- Closes the open rear of a robot's elbow, over a belt drive, a circuit board and wiring.
- Datum: the elbow's flat rear face, where the lengthwise axis crosses it.
- The opening reaches 53 mm either side, 55 mm above and 68 mm below; the face round it ends 58 mm either side, 60 mm above and 73 mm below.
- Four M4 threads in that face: 36 mm either side, 68 mm below; and 47 mm either side, 40 mm above.
- The wiring crosses the middle with its centre line 22 mm behind the face. It is a bundle about 15 mm thick, which twists as the forearm turns.
- The elbow swings about a crosswise axis 54 mm in front of the face. Nothing may reach more than 118 mm from that axis, or more than 66 mm to either side. On the left, seen from behind, the elbow also swings past a fixed stop lug, which stands 60 mm from the middle and 49 to 67 mm from that axis.
- Indoors, IP40. Live parts lie behind it, so it must not feed a flame.
- It comes off for service.
- 1,500 a year; the moulds open in two halves, without slides.

At 1,500 a year a simple two-part mould is justified, and ABS of grade V0 meets the flame requirement. The wall is 2.5 mm throughout most of the shell.

Depth follows from the wiring: the cover is 32 mm deep, so its inner face lies 29.5 mm behind the elbow, 7.5 mm beyond the wiring's centre line. That is only half the bundle's thickness, so the wires can rub on the smooth wall as they twist. The cover must become 3 mm deeper before its mould is cut, with HEAD_BACK at 89: that leaves 3 mm between bundle and wall, and puts the furthest corner about 97 mm from the swing axis, still well inside the limit. On any cover of the depth drawn here, look for wear there whenever it is off. Sloping facets take off the top, bottom and side edges. They keep the furthest corner about 95 mm from the swing axis, well inside the limit. The sides reach 58 mm from the middle and pass the stop lug with 2 mm to spare.

Everything must leave the mould in one direction. The sides have draft, and each screw sits in a notch that is open to the outside and widens toward the rear. The heads bear on a 3 mm floor close to the rim, so short M4 screws are enough, and tightening them doesn't bend the shell.

CAD program (FreeCAD, mm):

```python
"""Head cover. The rim lies on z = 0, round the brief's datum; z points to the rear, and y up."""

import math
import FreeCAD as App
import Part
from FreeCAD import Vector


def polar(radius, angle, centre=(0, 0)):
    return centre[0] + radius * math.cos(math.radians(angle)), centre[1] + radius * math.sin(math.radians(angle))


def mirrored(half):
    """The half, then its mirror image in the first coordinate."""
    return [*half, *((-a, b, *rest) for a, b, *rest in half[::-1])]


def rounded(corners):
    """Nodes (centre, radius; negative where hollow) of a counter-clockwise polygon with filleted corners."""
    nodes = []
    for before, corner, after in zip([corners[-1], *corners], corners, [*corners[1:], corners[0]]):
        r, here = corner[2], Vector(corner[0], corner[1], 0)
        back = (Vector(before[0], before[1], 0) - here).normalize()
        on = (Vector(after[0], after[1], 0) - here).normalize()
        turn = on.cross(back).z
        centre = here + (back + on) * (r / abs(turn))
        nodes.append((centre.x, centre.y, math.copysign(r, turn)))
    return nodes


MOULD_DRAFT = math.tan(math.radians(2))
CLEAR = {2.5: 2.9, 3: 3.4, 4: 4.5, 5: 5.5, 6: 6.6, 8: 9, 10: 11}
PAN_HEAD = {3: (5.6, 2.4), 4: (8, 3.1)}  # ISO 7045
COVER_WALL = 2.5
COVER_SEAT = 3
ELBOW_BACK = 54
HEAD_BACK = 86
ELBOW_TOP = 60
ELBOW_HALF = 58
ELBOW_SIDE = [(43, -50, 4), (55, -40, 8), (ELBOW_HALF, -21, 30), (ELBOW_HALF, 22, 30), (54, 46, 9), (41, 49, 6)]
HEAD_SECTION = rounded(mirrored([(42, -75, 6), *ELBOW_SIDE, (22, ELBOW_TOP, 8)]))
HEAD_SCREWS = mirrored([(36, -68), (47, 40)])


def outline(nodes, level=0, grow=0):
    """A wire of arcs round the nodes, joined by their tangents."""
    normals = [math.degrees(math.atan2(q[1] - p[1], q[0] - p[0]) - math.acos((p[2] - q[2]) / math.dist(p[:2], q[:2])))
               for p, q in zip(nodes, [*nodes[1:], nodes[0]])]
    arcs = []
    for (a, b, r), start, end in zip(nodes, [normals[-1], *normals], normals):
        sweep = (end - start) % 360 if r >= 0 else -((start - end) % 360)
        arcs.append([Vector(*polar(r + grow, start + sweep * t, (a, b)), level) for t in (0, 0.5, 1)])
    edges = []
    for arc, following in zip(arcs, [*arcs[1:], arcs[0]]):
        edges.append(Part.Arc(*arc).toShape())
        edges.append(Part.LineSegment(arc[2], following[0]).toShape())
    return Part.Wire(edges)


def lofted(nodes, *sections):
    """A ruled loft through (level, growth) of one outline."""
    return Part.makeLoft([outline(nodes, level, grow) for level, grow in sections], True, True)


def shell(outer, inner, screws, thread, seat, wall, outward):
    """A cover's outside with a notch for each screw head, its inside with a boss under each notch, and the screw holes."""
    notch = PAN_HEAD[thread][0] / 2 + thread - 2
    ways = [[(*spot, notch), (*polar(20, angle, spot), notch + 2)] for spot, angle in zip(screws, outward)]
    skin, room = outer, inner
    for way in ways:
        skin = skin.cut(lofted(way, (seat, 0), (seat + 40, 40 * MOULD_DRAFT)))
        room = room.cut(lofted(way, (-2, wall - 0.5), (40, wall - 0.5 + 42 * MOULD_DRAFT)))
    pins = [Part.makeCylinder(CLEAR[thread] / 2, seat + 1, Vector(*spot, -1)) for spot in screws]
    return skin, room, pins


def faceted(body, facets, inset):
    """The body, less all beyond each facet: (a point, the outward normal)."""
    for origin, normal in facets:
        out = Vector(*normal).normalize()
        body = body.cut(Part.makeCylinder(400, 300, Vector(*origin) - out * inset, out))
    return body


def softened(body, radius, above=0.5):
    """The body with a fillet on each edge that rises above that height."""
    return body.makeFillet(radius, [e for e in body.Edges if e.BoundBox.ZMax > above])


def head_cover_body(inset):
    deep = HEAD_BACK - ELBOW_BACK
    facets = [((0, 14, deep), (0, 26, 46)), ((0, -27, deep), (0, -13, 34)), ((0, -61, deep - 13), (0, -1, 1)),
              *(((42 * s, 0, deep), (10 * s, 0, 15)) for s in (1, -1))]
    block = Part.makeBox(200, 200, deep - inset + 2, Vector(-100, -100, -2))
    body = softened(faceted(block, facets, inset), 6 - inset)
    return body.common(lofted(HEAD_SECTION, *((z, -inset - z * MOULD_DRAFT) for z in (-1 if inset else 0, deep + 1))))


skin, room, pins = shell(head_cover_body(0), head_cover_body(COVER_WALL), HEAD_SCREWS, 4, COVER_SEAT, COVER_WALL, (-45, 45, 135, -135))

cover = skin.cut(room)
for pin in pins:
    cover = cover.cut(pin)

result = cover
Part.show(result)
```
